Every gearbox needs a small blank plate on which the assembly bench marks type, ratio and serial number. It goes on a flat, machined iron pad, 42 x 19 mm, on top of the case. The pad is part of an oil-tight wall and must not be drilled. Some customers bolt the gearbox up by its top, and their mounting surface then passes 4 mm above the pad. The plate carries no load, but it meets dust, splashes, wiping hands and a case that can reach 85 °C. We need 3,000 a year.

With no drilling allowed, the plate has no holes and is bonded flat to the pad. Aluminium 5052 does not rust in splashes and takes marking well.

At 40 x 18 mm it stays inside the pad's edges, so no lip stands out to be caught. A thickness of 0.5 mm leaves 3.5 mm below a machine bolted over the top. The corners have a 1.5 mm radius, since sharp ones lift first and scratch hands.

The outline is laser-cut from sheet, which needs no die for a few thousand small blanks, and tumbling takes off the burrs.

The model, in FreeCAD:

```python
"""Rating plate."""

import FreeCAD as App
import Part
from FreeCAD import Vector

PLATE_L = 40
PLATE_W = 18
PLATE_T = 0.5
PLATE_R = 1.5

plate = Part.makeBox(PLATE_L, PLATE_W, PLATE_T, Vector(-PLATE_L / 2, -PLATE_W / 2, 0))
corners = [
    e for e in plate.Edges
    if e.BoundBox.ZLength > PLATE_T / 2
]
plate = plate.makeFillet(PLATE_R, corners)

result = plate
Part.show(result)
```
